We need the layer that carries heat from a power module's ceramic into the paste on an earthed heat sink. One goes in each module, 100,000 a year.

Take the middle of the ceramic as datum. The plate is 79 x 56 mm and 0.38 mm thick, with 5 mm holes at x = ±19.75 mm for earthed M4 screws. Its other face carries 0.3 mm of live copper, which ends 1.3 mm from the plate's edges and on 10 mm circles round the screws. Both layers are bonded to the ceramic at 1065 °C.

The plastic housing's rim is level with the ceramic's underside and must not touch the sink. About 500 W passes through, under 5 kN of clamping. The circuit is tested at 2500 V AC to the sink. The shop can't etch.

Heat wants the largest possible area, and the voltage test wants distance from the live side. I blank a plain sheet of ETP copper, 78 x 55 mm, which leaves 0.5 mm of bare ceramic all round. No etching is needed.

It is 0.3 mm thick, like the copper on the other face, so the two pull against each other as the plate cools from bonding. The same 0.3 mm holds the housing's rim off the sink.

The screw holes are 8.4 mm. The path from live copper through the ceramic's hole is then 2.5 + 0.38 + 1.7 = 4.6 mm. The nearest earth there is then the screw itself, 3 mm from the live copper, which this part can't change. At the outer edge the path to this copper is only 2.2 mm, and the path to the sink, 0.3 mm below the ceramic, is 1.3 + 0.38 + 0.3 = 2.0 mm, so the voltage test has to prove it. The corners have a 0.5 mm radius for the die.

The model, in OpenSCAD:

```openscad
// Back copper. The middle of the ceramic lies at x = MIDDLE, not at the origin.

$fn = 96;

MIDDLE = -0.75;
SCREW_PITCH = 39.5;
SCREW_PAIR = [[-SCREW_PITCH / 2, 0], [SCREW_PITCH / 2, 0]];
SCREWS = [for (p = SCREW_PAIR) [MIDDLE + p.x, p.y]];
COPPER = 0.3;
CERAMIC_L = 79;
CERAMIC_W = 56;
COPPER_R = 0.5;
BACK_MARGIN = 0.5;
BACK_HOLE = 8.4;

module outline() {
    translate([MIDDLE, 0])
        offset(r = COPPER_R)
            square([CERAMIC_L - 2 * BACK_MARGIN - 2 * COPPER_R,
                    CERAMIC_W - 2 * BACK_MARGIN - 2 * COPPER_R], center = true);
}

linear_extrude(height = COPPER)
    difference() {
        outline();
        for (hole = SCREWS)
            translate(hole)
                circle(d = BACK_HOLE);
    }
```
